- The turning shoulder fork of a small robot arm; 400 a year, indoors, with splashes.
- Datum: base axis, z from the base's underside. The drive's output face is at z = 130: 66 mm pilot, twelve M4 on a 50 mm circle, screwed from above, with cables up the middle. The fixed base rim below is 156 mm across and ends at z = 126.
- The shoulder axis is at x = 25, z = 260. Each cheek takes a 100 mm spigot with a 119 mm flange, seated 50 mm from the middle, by M5 on a 109 mm circle: six far, four near.
- The upper arm between them is 76 mm wide with a 58 mm radius, widens further up, and swings 120° back.
- Covers seat 62 mm from the middle, above z = 157, with two M4 in each cheek, at x = -40, z = 246 and at x = 46, z = 183.
- A stop block, 40 x 20 mm, fits underneath at 62 mm radius by two M5, 26 mm apart. A 16 mm stop pin at that radius is drawn out upward; it stands in the base at y = -62, and the fork is first turned by -90° to bring its slot, at x = 62, over it.
- A sheet plate covers the deck's openings, by four M3 at 66 x 50 mm round x = 7.
- Zeroing: the base axis (J1) needs a 5 mm pin pressed 6 mm into the ring's front at z = 143, the shoulder (J2) a 4 mm gauge hole through the far cheek, on the 109 mm circle.
- Peak torque on either axis: 110 N m.

Two cheeks, a ring and a cable space in one piece call for a cored sand casting in A356, with 4.5 mm basic walls. Both shoulder bores are finished in one pass, so they line up.

- **Floor:** 7 mm under the drive screws. At 110 N m each of the twelve carries 110 / 0.025 / 12 = 367 N. A 62 mm opening in the deck lets the key through.
- **Cheeks:** 10 mm thick at the bores, all of it thread for the M5 screws; at the rearmost far screw, where the gap begins to flare, 8.6 mm are left. They stand 80 mm apart, 2 mm clear of the arm on each side.
- **Rear:** the deck falls from z = 155 to about 130 and the gap flares outward, because the wider part of the arm swings down there.
- **Stop:** the block is let 8 mm into the ring, so the recess takes the blow and not the screws alone. A 19 mm wide slot passes the pin.
- **Ring:** its lower face at z = 127 clears the base by 1 mm.
- **Splashes:** the deck's opening and slot lie above the cables and the drive, and water would creep under a plate that is screwed on dry. So the plate is bedded on a 2 mm bead of neutral-curing silicone sealant round the opening, the slot and the four screws, with a dab under each screw head, since the threads run through to the cables. It is screwed hard down while the bead is wet, because the arm, swung right back, passes less than 3 mm above its rear edge. To reach the drive screws or the stop pin, the bead is cut with a knife, and a new one is laid afterwards.

The model, in CadQuery:

```python
"""Turret."""

import math
import cadquery as cq

SHOULDER_X, SHOULDER_Z = 25, 260
WALL = 4.5
DRAFT = 1.5
STOCK = 1.5
LEAD = 0.5
TIGHT = 0.02
CLEAR = {4: 4.5}
SINK = {4: 8}
PITCH = {4: 0.7}
ZERO_D = 4
PIN_D = 5
STOP_R = 62
RING_R, RING_Z, DECK_Z, LEDGE_Z, TURRET_FLOOR = 80.5, 127, 155, 157, 133
CHEEK_IN, CHEEK_WEB, CHEEK_OUT, CHEEK_R = 40, 50, 62, 68  # three distances from the middle, and the radius round the shoulder axis
CHEEK = [(SHOULDER_X, SHOULDER_Z, CHEEK_R), (86, 232, 135), (5, 100, 38.5), (7, 100, 38.5), (97, 175, -42)]
SKIRT_Z, SKIRT_SLOPE = 179, 13  # the ring rises toward the rear
SCOOP = [(110, DECK_Z), (-38, DECK_Z), (-90, 125), (-110, 125), (-110, 400), (110, 400)]  # the deck falls away where the arm swings back
GAP = [(110, CHEEK_IN), (-24, CHEEK_IN), (-44, 45), (-110, 76)]
DECK_HOLE = 62
DECK_PLATE = (7, 84, 72)
DECK_SCREWS = (66, 50)
STOP_SLOT = (36, 19)
CHEEK_BORE = 100
CHEEK_POCKET = 123
CHEEK_PCD = 109
DOME_RIM_SCREWS = [(-40, 246), (46, 183)]
ZERO_PIN_Z, ZERO_PIN_SEAT, J2_ZERO = 143, 6, (105, CHEEK_PCD / 2)  # the hole that zeroes J2 upright: angle and radius
DOG = (20, 40, 8)
DOG_SCREWS = 26
DOG_THREAD = 10
GEAR_25 = dict(out=66, out_pcd=50, out_n=12)
J1_Z = 130
PLATE_T = 7


def outline(y, inset=0):
    """The band round the cheek circles at y, drawn in by inset."""
    circles = [(x, z, r - inset) for x, z, r in CHEEK]
    lines = []
    for (x0, z0, r0), (x1, z1, r1) in zip(circles, circles[1:] + circles[:1]):
        lean = math.asin((r1 - r0) / math.hypot(x1 - x0, z1 - z0))
        normal = math.atan2(z1 - z0, x1 - x0) - lean - math.pi / 2
        c, s = math.cos(normal), math.sin(normal)
        lines.append(((x0 + r0 * c, z0 + r0 * s), (x1 + r1 * c, z1 + r1 * s)))
    path = cq.Workplane("XZ", origin=(0, y, 0)).moveTo(*lines[0][0]).lineTo(*lines[0][1])
    for start, end in lines[1:]:
        path = path.tangentArcPoint(start, relative=False).lineTo(*end)
    return path.tangentArcPoint(lines[0][0], relative=False).close()


def drafted(half):
    """The cheek outline drawn to both sides of the parting at y = 0, with draft."""
    inset = half * math.tan(math.radians(DRAFT))
    far, near = [
        cq.Solid.makeLoft([outline(0).val(), outline(side * half, inset).val()], True)
        for side in (1, -1)
    ]
    return cq.Workplane(obj=far).union(cq.Workplane(obj=near))


def block(x, y, z):
    """A box between pairs of coordinates."""
    return cq.Workplane("XY", origin=(min(x), min(y), min(z))).box(
        *(abs(b - a) for a, b in (x, y, z)), centered=False
    )


def bored(d, depth, lead, mouth, way):
    """A round cutter from the mouth along way, with a chamfer at the mouth."""
    mouth, way = cq.Vector(*mouth), cq.Vector(*way)
    hole = cq.Workplane(obj=cq.Solid.makeCylinder(d / 2, depth, mouth, way))
    return hole.union(cq.Workplane(obj=cq.Solid.makeCone(d / 2 + lead, d / 2, lead, mouth, way)))


def turret_outside():
    slope, draft = math.radians(SKIRT_SLOPE), math.radians(DRAFT)
    normal = (math.sin(slope), math.cos(slope) * math.sin(draft), math.cos(slope) * math.cos(draft))
    above = cq.Workplane(cq.Plane(origin=(0, 0, SKIRT_Z), normal=normal)).rect(400, 400).extrude(150)
    skirt = (
        cq.Workplane("XY", origin=(0, 0, RING_Z))
        .circle(RING_R)
        .extrude(230 - RING_Z)
        .cut(above)
        .faces(">Z")
        .edges()
        .fillet(4)
        .intersect(block((-99, 99), (0, 99), (100, 250)))
        .mirror("XZ", union=True)
    )
    cheeks = drafted(CHEEK_OUT + STOCK).cut(block((-99, 99), (-99, 99), (0, RING_Z + 10)))
    return skirt.union(cheeks)


def turret_gap(grow=0):
    """The room of the upper arm between the cheeks; grow lowers its floor and sets back its flanks."""
    plan = [(x, y + grow) for x, y in GAP] + [(x, -y - grow) for x, y in GAP[::-1]]
    return (
        cq.Workplane("XZ")
        .polyline([(x, z - grow) for x, z in SCOOP])
        .close()
        .extrude(100, both=True)
        .intersect(cq.Workplane("XY").polyline(plan).close().extrude(400))
    )


def turret_room():
    ceiling, boss = DECK_Z - WALL, J1_Z + PLATE_T + STOCK
    wall = RING_R - WALL
    room = (
        cq.Workplane("XZ")
        .polyline([
            (0, RING_Z - 15), (13.5, RING_Z - 15), (13.5, boss), (32, boss), (37, TURRET_FLOOR),
            (wall - 2, TURRET_FLOOR), (wall, TURRET_FLOOR + 2), (wall, ceiling - 2), (wall - 2, ceiling),
            (DECK_HOLE / 2, ceiling), (DECK_HOLE / 2, DECK_Z + 5), (0, DECK_Z + 5),
        ])
        .close()
        .revolve(360, (0, 0, 0), (0, 1, 0))
        .cut(block((-100, -38), (-100, 100), (100, 200)).intersect(turret_gap(WALL + 0.7)))
        .cut(block((-DOG[1] / 2 - 6, DOG[1] / 2 + 6), (STOP_R - DOG[0] / 2 - 4, RING_R), (RING_Z, RING_Z + DOG[2] + 4)))
        .cut(cq.Workplane("YZ", origin=(RING_R - 11, 0, ZERO_PIN_Z)).circle(6).extrude(11))
        .cut(cq.Workplane("XY", origin=(0, 0, RING_Z)).pushPoints(DOG_SEAT_HOLES).circle(6).extrude(DOG[2] + DOG_THREAD))
    )
    for side in (1, -1):
        pocket = (
            outline(side * (CHEEK_IN + 5), 6.5)
            .extrude(-side * 35)
            .intersect(block((-24, 99), (-99, 99), (ceiling - 5, 215)))
            .cut(block((-99, 99), (side * (CHEEK_OUT - 4), side * 99), (0, LEDGE_Z + 5)))
            .cut(cq.Workplane("XZ", origin=(SHOULDER_X, 0, SHOULDER_Z)).circle((CHEEK_POCKET - 1) / 2).extrude(-side * (CHEEK_WEB + STOCK)))
            .cut(cq.Workplane("XZ").pushPoints(DOME_RIM_SCREWS).circle(5.5).extrude(99, both=True))
        )
        room = room.union(pocket)
    return room


DOG_SEAT_HOLES = [(DOG_SCREWS / 2, STOP_R), (-DOG_SCREWS / 2, STOP_R)]

turret = turret_outside().cut(turret_gap()).cut(turret_room())

# faced
for side in (1, -1):
    turret = turret.cut(block((-110, 110), (side * CHEEK_OUT, side * 100), (LEDGE_Z, 400)))

# stop dog seat and stop slot
turret = turret.cut(
    cq.Workplane("XY", origin=(0, STOP_R, RING_Z))
    .rect(DOG[1] + 0.1, DOG[0] + 0.1)
    .extrude(DOG[2])
    .edges("|Z")
    .fillet(4.5 + 0.1 / 2)
)
turret = turret.cut(
    cq.Workplane("XY", origin=(STOP_R, 0, RING_Z)).slot2D(*STOP_SLOT, 90).extrude(DECK_Z - RING_Z)
)
turret = turret.cut(
    cq.Workplane("XY", origin=(0, 0, RING_Z + DOG[2])).pushPoints(DOG_SEAT_HOLES).circle(5 / 2).extrude(DOG_THREAD)
)

# J1 output pilot, cable way, screws and screw seats
output = cq.Workplane("XY", origin=(0, 0, J1_Z))
turret = (
    turret.cut(bored(GEAR_25["out"], J1_Z - RING_Z, LEAD, (0, 0, RING_Z), (0, 0, 1)))
    .cut(output.circle(30 / 2).extrude(PLATE_T + STOCK))
    .cut(
        cq.Workplane("XY", origin=(0, 0, J1_Z))
        .polarArray(GEAR_25["out_pcd"] / 2, 0, 360, GEAR_25["out_n"])
        .circle(CLEAR[4] / 2)
        .extrude(PLATE_T + STOCK)
    )
    .cut(
        cq.Workplane("XY", origin=(0, 0, J1_Z + PLATE_T))
        .polarArray(GEAR_25["out_pcd"] / 2, 0, 360, GEAR_25["out_n"])
        .circle(SINK[4] / 2)
        .extrude(2)
    )
)

# deck plate screws: they run through to the cables, so plate and screw heads are bedded on sealant
turret = turret.cut(
    cq.Workplane("XY", origin=(DECK_PLATE[0], 0, DECK_Z)).rarray(*DECK_SCREWS, 2, 2).circle(3 / 2).extrude(-WALL)
)

# zero pin
turret = turret.cut(bored(PIN_D - TIGHT, ZERO_PIN_SEAT, 0.3, (RING_R, 0, ZERO_PIN_Z), (-1, 0, 0))).cut(
    cq.Workplane("YZ", origin=(RING_R, 0, ZERO_PIN_Z)).circle((PIN_D - TIGHT - 0.2) / 2).extrude(-ZERO_PIN_SEAT - 0.6)
)

# J2 zero hole
zero_angle, zero_r = math.radians(J2_ZERO[0]), J2_ZERO[1]
zero_hole = (SHOULDER_X + zero_r * math.cos(zero_angle), CHEEK_WEB, SHOULDER_Z + zero_r * math.sin(zero_angle))
turret = turret.cut(bored(ZERO_D, CHEEK_WEB - CHEEK_IN, 0.3, zero_hole, (0, -1, 0)))

# flange pocket, shoulder bore, flange screws and cover screws of each cheek
for side, count, start in ((1, 6, 0), (-1, 4, 45)):
    web = (SHOULDER_X, side * CHEEK_WEB, SHOULDER_Z)
    face = (0, side * CHEEK_OUT, 0)
    turret = (
        turret.cut(cq.Workplane("XZ", origin=web).circle(CHEEK_POCKET / 2).extrude(-side * (CHEEK_OUT - CHEEK_WEB)))
        .cut(bored(CHEEK_BORE, CHEEK_WEB - CHEEK_IN, LEAD, web, (0, -side, 0)))
        .cut(
            cq.Workplane("XZ", origin=web)
            .polarArray(CHEEK_PCD / 2, start, 360, count)
            .circle(5 / 2)
            .extrude(side * (CHEEK_WEB - CHEEK_IN))
        )
        .cut(cq.Workplane("XZ", origin=face).pushPoints(DOME_RIM_SCREWS).circle(4 / 2).extrude(side * 8))
        # a blind thread is drilled 2.5 pitches deeper
        .cut(
            cq.Workplane("XZ", origin=face)
            .pushPoints(DOME_RIM_SCREWS)
            .circle((4 - PITCH[4]) / 2)
            .extrude(side * (8 + 2.5 * PITCH[4]))
        )
    )

result = turret
```
